A dispenser shoots droplets from 96 source wells. Priming shots and drips fall past the target stage and must be caught in something the user can take out.

- It lies loose in a window of the base plate, 132 x 148 mm with R10 corners. The plate is 10 mm thick, and the bench is 19.5 mm below its top face.
- The wells lie over an area 99 mm wide. From front to rear it runs from 1.5 mm before the window's centre to 61.5 mm behind it.
- Parts of the stage pass 3 mm above the plate.
- It must hold 100 mL of water, ethanol, DMSO and glycerol mixes.
- It leaves to the front through a doorway 165 mm wide. On the way an 8 mm pin, 70 mm high, stands on the plate 77 mm to the right of the window's centre and 90 mm before it, which leaves 155 mm.
- Make 200 a year.

Polypropylene stands all four liquids, and a shallow tray in it can be vacuum-formed over one simple raised tool, which suits 200 a year.

The stage passes only 3 mm above the plate, so the volume has to lie below the plate's top face. But for one corner, the body fills the window with 0.5 mm of play a side. It is 7 mm deep inside: about 128 x 144 x 7 mm = 129 mL, less 8 mL for that corner and a little for the edges, which leaves 120 mL. With 100 mL in it the liquid stands some 1.2 mm below the rim, so the user should draw some off before lifting the tray.

A flat rim, 1 mm thick, rests on 7 mm of plate all round, but for that corner, and leaves 2 mm under the stage. At 146 mm wide it passes the pin and the doorway.

With four full corners there would be nothing to lift the tray by: the rim lies flat on the plate, and no finger gets into 0.5 mm of play. So the front left corner, away from the pin, is cut off at 45 degrees: the body by 50 mm each way, with a 5 mm rim along the cut. That leaves a triangle of the window open, 44 mm along either edge, with room for a thumb 25 mm thick. The thumb goes down through the window and hooks under this rim; the bench is 19.5 mm down. The cut takes some 49 x 49 / 2 x 7 mm = 8 mL and ends 26 mm from the nearest well. Turned round, it would leave six wells uncovered, so the tray must go in with the cut at the front left.

The walls lean 5 degrees so that the tray comes off its tool. The floor's edge has a 3 mm inside radius, which keeps the sheet from thinning there and makes it easy to wipe.

The model, in CadQuery:

```python
"""Drip tray. Lies loose in the base under all source wells; takes drips and priming shots, 120 mL to the brim, and comes out by the lower door."""

import cadquery as cq

DRIP_WINDOW = (132, 148)
DRIP_DEPTH = 7
DRIP_RIM = 7
DRIP_T = 1
DRIP_CORNER = 50  # cut off the body's front left corner, so that a thumb gets under the rim


def drip_room(wall=0):
    width, length = (size - 1 - 2 * (DRIP_T - wall) for size in DRIP_WINDOW)
    outline = (
        cq.Sketch()
        .rect(width, length)
        .vertices("<X and <Y")
        .chamfer(DRIP_CORNER - 0.59 * (DRIP_T - wall))  # the wall is as thick along the cut
        .reset()
        .vertices()
        .fillet(9 + wall)
    )
    return (
        cq.Workplane("XY", origin=(0, 0, DRIP_T - wall))
        .placeSketch(outline)
        .extrude(-DRIP_DEPTH, taper=5)
        .faces("<Z")
        .edges()
        .fillet(3 + wall)
    )


rim = (
    cq.Workplane("XY")
    .rect(*(size + 2 * DRIP_RIM for size in DRIP_WINDOW))
    .extrude(DRIP_T)
    .edges("<X and <Y")
    .chamfer(DRIP_CORNER + 8)  # leaves a 5 mm rim along the cut
    .edges("|Z")
    .fillet(1)
)

tray = rim.union(drip_room(DRIP_T)).cut(drip_room())

result = tray
```
